We need 180 worms a year for the arm joints of a robot, each turning a 24-tooth bronze wheel of module 3, one tooth per turn, at 46.5 mm centre distance. Along the worm's axis, from the point nearest the wheel's axis, the bearings stand as follows: needles for a 12 mm shaft from -36 to -26 mm; a 12 × 26 mm thrust bearing from there to -20.25; a 17 × 30 mm thrust bearing from 22.75 to 28.5; needles for a 17 mm shaft from 29.5 to 41.5. The motor's 10 mm shaft enters from that side as far as 25 mm, with a key 3 mm wide, 1.2 mm proud, from 26 to 42 mm. It gives 12 N m, and the wheel pushes back with up to 4.4 kN along the axis. The surrounding bore is 28 mm, and the joint is greased and closed.

The needles run straight on the shaft and the flanks slide on bronze, so the worm is of 16MnCr5: turned, thread and keyway cut, case-hardened, then ground.

The wheel's pitch diameter is 72 mm, which leaves 2 × 46.5 - 72 = 21 mm for the worm. The tip is then 27 mm, with 0.5 mm to the bore, and the lead is 9.42 mm. The thread is 26 mm long. It is only 4.1 mm thick on the pitch line, so that the softer bronze tooth can be 5.2 mm.

Collars of 19 and 23 mm back the thrust washers. Necks of 13.6 mm, just under the root, let the cutter run out. At peak load the root sees about 55 N m / 258 mm³ = 213 MPa in bending.

The motor's shaft goes inside the 17 mm journal, which keeps the drive short. The key bears over 15 mm: 2,400 N / (15 × 1.2 mm) = 133 MPa. At the keyway's corners 1.9 mm of wall remains.

CAD program (CadQuery, mm):

```python
"""Worm."""

import math
import cadquery as cq

LEAD_IN = 0.5  # chamfer at the mouth of a seat
WORM_MODULE = 3
WORM_PD = 21
WORM_HALF = 13
WORM_THREAD = 4.1  # on the pitch line; thinned, so that the bronze tooth is 5.2 thick
WORM_LEAD = math.pi * WORM_MODULE
FAR_NEEDLES, FAR_THRUST, FAR_SHOULDER = (12, 16, 10), (12, 26, 5.75), -20.25  # HK1210; AXK1226 between an LS and an AS washer
collar, shoulder, needles, end, bore, key = (23, 19.75), 22.75, (17, 23, 12), 41, 10, (3, 16, 1.4)  # AXK1730, HK1712; 133 MPa on the key at 12 N m
MOTOR_FACE, MOTOR_SHAFT = 48, 23
CRADLE_STOP = FAR_SHOULDER - FAR_THRUST[2]
CRADLE_FROM = CRADLE_STOP - FAR_NEEDLES[2]

WORM_TIP, WORM_ROOT, FLANK = WORM_PD + 2 * WORM_MODULE, WORM_PD - 2.4 * WORM_MODULE, math.tan(math.radians(20))
WORM_GROOVE = WORM_LEAD - WORM_THREAD - (WORM_PD - WORM_ROOT) * FLANK  # width at the root
WORM_NECK, FAR_COLLAR = WORM_ROOT - 0.2, (19, FAR_SHOULDER + 2)
BORE_FLOOR, KEYWAY_FROM = MOTOR_FACE - MOTOR_SHAFT - 2.5, MOTOR_FACE - MOTOR_SHAFT + 0.5


def boss(diameter, z0, z1):
    return cq.Workplane("XY", origin=(0, 0, min(z0, z1))).circle(diameter / 2).extrude(abs(z1 - z0))


def turned(*profile):
    """Revolves a half section, given as (diameter, z), about z."""
    points = [(d / 2, z) for d, z in profile]
    return cq.Workplane("XZ").polyline(points).close().revolve(360, (0, 0, 0), (0, 1, 0))


far, d = FAR_NEEDLES[0], needles[0]
worm = turned(
    (0, CRADLE_FROM), (far - 2 * LEAD_IN, CRADLE_FROM), (far, CRADLE_FROM + LEAD_IN), (far, FAR_SHOULDER),
    (FAR_COLLAR[0], FAR_SHOULDER), FAR_COLLAR, (WORM_NECK, FAR_COLLAR[1]), (WORM_NECK, -WORM_HALF),
    (WORM_TIP - 3, -WORM_HALF), (WORM_TIP, 1.5 - WORM_HALF), (WORM_TIP, WORM_HALF - 1.5), (WORM_TIP - 3, WORM_HALF),
    (WORM_NECK, WORM_HALF), (WORM_NECK, collar[1]), collar, (collar[0], shoulder),
    (d, shoulder), (d, end - LEAD_IN), (d - 2 * LEAD_IN, end),
    (bore + 2 * LEAD_IN, end), (bore, end - LEAD_IN), (bore, BORE_FLOOR), (0, BORE_FLOOR),
)

start, deep = -3 * WORM_LEAD, (WORM_TIP - WORM_ROOT) / 2 + 0.5
turn = cq.Wire.makeHelix(WORM_LEAD, WORM_LEAD, WORM_PD / 2, center=cq.Vector(0, 0, start))
groove = (
    cq.Workplane("XZ", origin=(WORM_ROOT / 2, 0, start))
    .polyline([
        (0, -WORM_GROOVE / 2),
        (deep, -WORM_GROOVE / 2 - deep * FLANK),
        (deep, WORM_GROOVE / 2 + deep * FLANK),
        (0, WORM_GROOVE / 2),
    ])
    .close()
    .sweep(turn, isFrenet=True)
)
for k in range(1, 5):
    worm = worm.cut(groove.translate((0, 0, k * WORM_LEAD)))

# the thread ends in the necks
worm = worm.union(boss(FAR_COLLAR[0], FAR_COLLAR[1], FAR_SHOULDER))
worm = worm.union(boss(collar[0], collar[1], min(shoulder, BORE_FLOOR)))

wide, _, high = key
keyway = cq.Workplane("XY", origin=(0, 0, KEYWAY_FROM)).box(
    bore / 2 + high, wide, end - KEYWAY_FROM, centered=(False, True, False)
)

result = worm.cut(keyway)
```
